A printhead that jets ink onto a wall is held by this plate at the tip of a moving head. From the printhead's centre, in mm, y along the wall and z up, its nose is 40 x 28 with R3 corners and stands 5.5 in front of its flange; it needs two 3 mm locating pins at (±15, 23.5) and M3 threads at (±15, −23.5) and (0, 23.5). A laser pointer, M8x1, sits at (0, 50). Behind, an arm 10 thick, centred on y 29.5, offers M3 threads at y 29, z −22.5, −8.5 and 5.5. A hood wraps round at z −30.5, z 72.5 and y 34.5, and is screwed on by M3 at y −22 and 1, above and below. The nozzles must not be the foremost point. It stands a 200 N push along y; 300 a year.

The printhead's flange bears on the back, so the thickness sets where the nozzles lie. At 6 mm they end 0.5 mm behind the front face.

The opening is 40.4 x 28.4 mm, with 0.2 mm all round, because it must not locate the head. The two pins do that, pressed into 2.98 mm holes, so a replacement head lands in the same place.

The plate is 62.5 x 103 mm and fills the hood. Its 6 mm edges take the hood's M3 threads. Three countersunk M3 screws hold it to the arm, flush with the front so that nothing touches the wall. The push acts about 29.5 mm above their middle, 5.9 N m. Over 28 mm that is 210 N on an outer screw, plus its third of the 200 N, under 300 N.

Pin holes and opening need one setting, so it is milled from 6061, and the edge holes are tapped in a jig.

The model, in CadQuery:

```python
"""Head plate. The printhead's centre lies at y 6, z 99; the front face is at x -274 and looks along -x."""

import math
import cadquery as cq

BOTH = (-1, 1)
PITCH = {3: 0.5, 4: 0.7, 5: 0.8, 6: 1, 8: 1.25}
TAP_DRILL = {3: 2.5, 4: 3.3, 5: 4.2, 6: 5, 8: 6.8}
CLEARANCE = {3: 3.4, 4: 4.5, 5: 5.5, 6: 6.6, 8: 9}
SKIN = 1.5
NOSE_X, NOSE_FRONT, NOSE_BACK, NOSE_Z, NOSE_PLATE_T = -274, -22, 42, (67, 173), 6
NOSE_INNER = NOSE_X + NOSE_PLATE_T
NOZZLE_Y = 6
NOZZLE_Z = 99
DATUM_PINS, DATUM_TIGHT = [(NOZZLE_Y + s * 15, NOZZLE_Z + 23.5) for s in BOTH], 2.98  # a new printhead drops on these two ISO 2338 pins
ARM_T, ARM_Z = 10, (71, 110)
ARM_Y = NOSE_BACK - SKIN - ARM_T / 2
POINTER_AT = (NOZZLE_Y, 149)
SCREW_D = 3
NOSE_PLATE_SCREWS = [(ARM_Y - 0.5, sum(ARM_Z) / 2 + z) for z in (-14, 0, 14)]
PRINTHEAD_SCREWS = [(NOZZLE_Y + y, NOZZLE_Z + z) for y, z in ((-15, -23.5), (15, -23.5), (0, 23.5))]
HOOD_SCREW_LENGTH = 8
HOOD_SCREWS = [(NOSE_X + NOSE_PLATE_T / 2, y) for y in (-16, 7)]

front = cq.Workplane(cq.Plane(origin=(NOSE_X, 0, 0), xDir=(0, -1, 0), normal=(-1, 0, 0)))
inner = cq.Workplane("YZ", origin=(NOSE_INNER, 0, 0))

plate = (
    cq.Workplane("YZ", origin=(NOSE_X, 0, 0))
    .moveTo((NOSE_FRONT + NOSE_BACK - SKIN) / 2, sum(NOSE_Z) / 2)
    .rect(NOSE_BACK - SKIN - NOSE_FRONT, NOSE_Z[1] - NOSE_Z[0] - 2 * SKIN)
    .extrude(NOSE_PLATE_T)
    .edges("|X")
    .fillet(2)
)
window = (
    cq.Workplane("YZ", origin=(NOSE_X, 0, 0))
    .moveTo(NOZZLE_Y, NOZZLE_Z)
    .rect(2 * 20.2, 2 * 14.2)
    .extrude(NOSE_PLATE_T)
    .edges("|X")
    .fillet(3.2)
)
plate = plate.cut(window)

plate = plate.copyWorkplane(inner).pushPoints([POINTER_AT]).hole(8)  # M8x1 for the pointer
plate = plate.copyWorkplane(inner).pushPoints(DATUM_PINS).hole(DATUM_TIGHT)
plate = (
    plate.copyWorkplane(front)
    .pushPoints([(-y, z) for y, z in NOSE_PLATE_SCREWS])
    .cskHole(CLEARANCE[SCREW_D], 2 * 1.12 * SCREW_D, 90)
)
plate = plate.copyWorkplane(inner).pushPoints(PRINTHEAD_SCREWS).hole(SCREW_D)

# Tapped two pitches past the screw's tip, and drilled three more.
tapped = math.ceil(HOOD_SCREW_LENGTH + 2 * PITCH[SCREW_D])
drilled = math.ceil(tapped + 3 * PITCH[SCREW_D])
for z, way in zip(NOSE_Z, (1, -1)):
    for d, depth in ((SCREW_D, tapped), (TAP_DRILL[SCREW_D], drilled)):
        plate = plate.cut(
            cq.Workplane("XY", origin=(0, 0, z))
            .pushPoints(HOOD_SCREWS)
            .circle(d / 2)
            .extrude(way * depth)
        )

result = plate
```
